Please design the fixed front window of a laboratory balance's draught shield. The user watches the sample through it, and it holds up the front of the roof.

Zero is the middle of its lower edge. It stands on a ridge in a groove 3.4 mm wide. The roof's two rails rest on it 249.1 mm higher, in grooves of the same width. Four keys cross these grooves at x ±77, two below and two above. Each is 5.8 mm wide and reaches 3 mm past the pane's edge line. They alone locate the pane sideways. Glass doors slide past its ends, with their inner faces at x ±87, and must not rub on it.

A 20 N shove on the roof's door can press the pane down with up to 30 N. Dry powders bring static charge, and the pane is cleaned with water or 70% ethanol. Yearly need: 4,000.

The pane must stay clear through years of ethanol and carry up to 30 N on its edge. I use 3 mm soda-lime float glass, cut and edge-ground. Acrylic would craze in ethanol and hold more charge.

It measures 173 × 249.1 mm. Its ends stop 0.5 mm short of the sliding doors. The thickness leaves 0.4 mm in the grooves, and the pane weighs 17.3 × 24.9 × 0.3 × 2.5 = 323 g.

Four notches take the keys. They are 6.2 mm wide, so the pane can shift only 0.2 mm either way and does not reach the doors. A sharp inner corner would start a crack, so the inner corners have a 3 mm radius. That sets the depth of 6.2 mm: the curves begin 3.2 mm in, just past the end of the 3 mm key. Outside each notch 6.4 mm of glass is left, more than twice the thickness.

The part in CadQuery (millimetres):

```python
"""Front pane, drawn flat: y is its height, and its lower edge lies at y = 79.5, not at zero."""

import cadquery as cq

GLASS = 3
DOOR_X = 87
TRACK_Z = 79.5
PANE_KEY, PANE_NOTCH = 77, 6.2  # frame and rails key into the front pane's edges
LID_Z = 329
BAR_TOP = LID_Z - 0.4

left, right = -DOOR_X + 0.5, DOOR_X - 0.5
low, high = TRACK_Z, BAR_TOP

notches = (
    cq.Workplane("XY")
    .pushPoints([(x, y) for x in (-PANE_KEY, PANE_KEY) for y in (low, high)])
    .rect(PANE_NOTCH, 2 * PANE_NOTCH)
    .extrude(GLASS)
)

pane = (
    cq.Workplane("XY", origin=(0, low, 0))
    .box(right - left, high - low, GLASS, centered=(True, False, False))
    .cut(notches)
)

# notch floors, notch mouths, then the pane's outer corners
pane = pane.edges("|Z").filter(lambda e: low + 1 < e.Center().y < high - 1).fillet(GLASS)
pane = pane.edges("|Z and (<Y or >Y)").filter(lambda e: abs(e.Center().x) < right - 1).fillet(0.5)
pane = pane.edges("|Z and (<X or >X)").fillet(1)

result = pane
```
